- Job: stops the tool plate of an air cylinder from turning. It moves with the plate over a 30 mm stroke, at up to 500 mm/s.
- Distances run from the plate's front face. The plate is 8 mm thick and has a 4 mm H7 hole, with an M3 set screw from the side at mid-thickness.
- The rod slides in an oil-soaked sintered bush of 5 mm bore. The bush lies from 9 to 17 mm when retracted and from 39 to 47 mm when extended, and must be filled throughout.
- The hole behind the bush ends at 51 mm when retracted.
- Plate and bush can be out of line by 0.04 mm.
- A twist of 0.1 N m acts at 15 mm from the piston rod, which makes 6.7 N across the guide rod.
- It works in the open, at -10 to 70 °C; 4,000 are needed a year.

To fill the bush at full stroke the rod must pass 47 mm, and to stay off the hole's end it must stop before 51. At 50 mm long with a 0.5 mm end chamfer it does both.

The running part is 4.9 mm across. The 0.05 mm that this leaves on each side in the bush takes up the 0.04 mm of misalignment, so the rod doesn't bind.

In the plate it steps down to a 3.98 mm spigot, 8 mm long. The shoulder sets the depth and takes the thrust as the plate retracts; the set screw only has to keep the spigot in. The spigot's root is the weakest section. With the load at the far end of the bush, 6.7 N x 39 mm over 6.2 mm³ gives 42 MPa, which is low for stainless steel 303.

That steel turns well and needs no plating in the open. The rod is turned, ground centreless along the running length and polished.

CAD program (CadQuery, mm):

```python
"""Guide rod. Along z from the plate's front face."""

import cadquery as cq

GUIDE_D = 5
GUIDE_PLAY = 0.1  # in its bush, where it takes up the spacing errors of plate and body
GUIDE_LENGTH = 50
GUIDE_CHAMFER = 0.5
GUIDE_SPIGOT_D = 4  # H7 seat in the plate, on whose rear face the rod's shoulder stops
GUIDE_SPIGOT_PLAY = 0.02  # the plate's nickel takes up half of it
PLATE_THICKNESS = 8

rod = (
    cq.Workplane("XY")
    .circle((GUIDE_SPIGOT_D - GUIDE_SPIGOT_PLAY) / 2)
    .extrude(PLATE_THICKNESS)
    .faces(">Z")
    .workplane()
    .circle((GUIDE_D - GUIDE_PLAY) / 2)
    .extrude(GUIDE_LENGTH - PLATE_THICKNESS)
    .faces("<Z or >Z")
    .edges()
    .chamfer(GUIDE_CHAMFER)
)

result = rod
```
